In each hub motor of a patrol robot, this part joins the wound stator and a brake to the fixed axle. Take z outward along the axle from its collar.

- Axle: 22 mm seat from the collar to a circlip at z 22; a 6 × 6 × 16 key with round ends, centred at z 11, standing 2.5 mm proud.
- Stator: 76 mm bore, from z 7 to z 41, to be bonded.
- Torque: 24 N m peak from the motor and 20 N m from the brake, at worst together.
- Brake: sits against z 0, with three M4 threads 9 mm deep on a 24 mm radius, one opposite the key; its lead passes at a 22 mm radius, 5° from the key.
- Motor leads leave the axle through a slot between z 26 and 46 and run outward past z 41, where a flat sensor ring also sits.
- 300 a year, inside a sealed, warm hub.

The axle seat fixes the hub at 22 mm long, held between collar and circlip. The key carries the torque. Its straight part is 10 mm long and bears 2.5 mm deep, so 44 N m/11 mm = 4000 N on 25 mm² gives 160 MPa, which 6061-T6 stands. Aluminium also leads the winding's heat to the axle. The carrier is turned from bar and the keyway broached.

The stator sits on a 75.96 mm diameter, 0.04 under its bore for the adhesive. A shoulder 1.5 mm high stops it at z 7.

From z 22 outward the inside opens to 64 mm. That makes room for the circlip and its pliers, for the leads as they come out of the axle, and for the heads of the brake screws, which go right through the hub. The remaining rim, 6 mm thick, supports the stator out to its far end. A 6 mm hole passes the brake's lead.

The model, in build123d:

```python
"""Stator carrier.

z runs outward along the axle from the robot's middle: the collar's face, z 0 in the brief, is at z 184 here. The key is on +y.
"""

import math
from build123d import *

CLEAR = {2.5: 2.9, 3: 3.4, 4: 4.5, 5: 5.5, 6: 6.6, 8: 9}  # clearance holes
DOWN = (Align.CENTER, Align.CENTER, Align.MAX)
STATOR_BORE = 76
STATOR_Z = (191, 225)
CARRIER_Z, CARRIER_WEB_Z, CARRIER_BORE, CARRIER_RECESS = 184, 206, 22, 64
KEY_SIZE = (6, 6, 16)
KEYWAY_TO = 13.8
BRAKE_HOLE = 6
BRAKE_SCREWS = (3, 24, 30)


def polar(r, degrees):
    return r * math.cos(math.radians(degrees)), r * math.sin(math.radians(degrees))


def inset_by(corners, inset):
    """An anticlockwise polygon of (x, y) or (x, y, radius) with its sides moved inward, all alike or each by its own amount."""
    insets, out = inset if isinstance(inset, list) else [inset] * len(corners), []
    for k, corner in enumerate(corners):
        before, here, after = (Vector(*corners[(k + i) % len(corners)][:2]) for i in (-1, 0, 1))
        a, b = (here - before).normalized(), (after - here).normalized()
        turn = a.cross(b).Z
        spot = here + (b * insets[k - 1] - a * insets[k]) / turn
        radius = corner[2] - math.copysign(1, turn) * (insets[k - 1] + insets[k]) / 2 if len(corner) > 2 and corner[2] else 0
        out.append((spot.X, spot.Y, max(radius, 0)))
    return out


def outline(corners, inset=0):
    """A face through the corners, each rounded by its radius."""
    corners, ends, edges = inset_by(corners, inset), [], []
    for k, (_, _, radius) in enumerate(corners):
        before, here, after = (Vector(*corners[(k + i) % len(corners)][:2]) for i in (-1, 0, 1))
        a, b = (before - here).normalized(), (after - here).normalized()
        half = math.radians(a.get_angle(b)) / 2
        reach = radius / math.tan(half)
        ends.append((here + a * reach, here + (a + b).normalized() * (radius / math.sin(half) - radius), here + b * reach))
    for (start, middle, end), following in zip(ends, ends[1:] + ends[:1]):
        if (end - start).length > 1e-6:
            edges.append(Edge.make_three_point_arc(start, middle, end))
        edges.append(Edge.make_line(end, following[0]))
    return Face(Wire(edges))


def rectangle(x0, x1, y0, y1, radius=0):
    return [(x0, y0, radius), (x1, y0, radius), (x1, y1, radius), (x0, y1, radius)]


def bores(places, d, depth):
    """Holes that start at each place and run down its z axis."""
    with BuildPart() as holes:
        with Locations(*places):
            Cylinder(d / 2, depth, align=DOWN)
    return holes.part


def ring_of(pattern, z, flip=False):
    """Places on a circle about z, looking up or down."""
    count, r, start = pattern
    return [Rot(0, 0, start + 360 * k / count) * Pos(r, 0, z) * Rot(180 * flip, 0, 0) for k in range(count)]


def section(corners):
    """Half the section of a round piece from (radius, z) or (radius, z, chamfer) corners."""
    points = []
    for k, corner in enumerate(corners):
        here = Vector(*corner[:2])
        for i in (-1, 1) if len(corner) > 2 else (0,):
            points.append(here + (Vector(*corners[(k + i) % len(corners)][:2]) - here).normalized() * corner[2] if i else here)
    return Plane.XZ * Face(Wire.make_polygon(points))


BRAKE_LEAD = polar(22, 85)

r = STATOR_BORE / 2 - 0.02
with BuildPart() as carrier:
    revolve(section([(CARRIER_BORE / 2, CARRIER_Z, 0.5), (r + 1.5, CARRIER_Z), (r + 1.5, STATOR_Z[0]), (r, STATOR_Z[0]), (r, STATOR_Z[1], 0.8), (CARRIER_RECESS / 2, STATOR_Z[1]),
                     (CARRIER_RECESS / 2, CARRIER_WEB_Z), (CARRIER_BORE / 2, CARRIER_WEB_Z)]), Axis.Z)
    extrude(Pos(0, 0, CARRIER_Z) * outline(rectangle(-KEY_SIZE[0] / 2, KEY_SIZE[0] / 2, 0, KEYWAY_TO)), amount=CARRIER_WEB_Z - CARRIER_Z, mode=Mode.SUBTRACT)
    add(bores(ring_of(BRAKE_SCREWS, CARRIER_WEB_Z), CLEAR[4], 30), mode=Mode.SUBTRACT)
    add(bores([(*BRAKE_LEAD, CARRIER_WEB_Z)], BRAKE_HOLE, 30), mode=Mode.SUBTRACT)

result = carrier.part
```
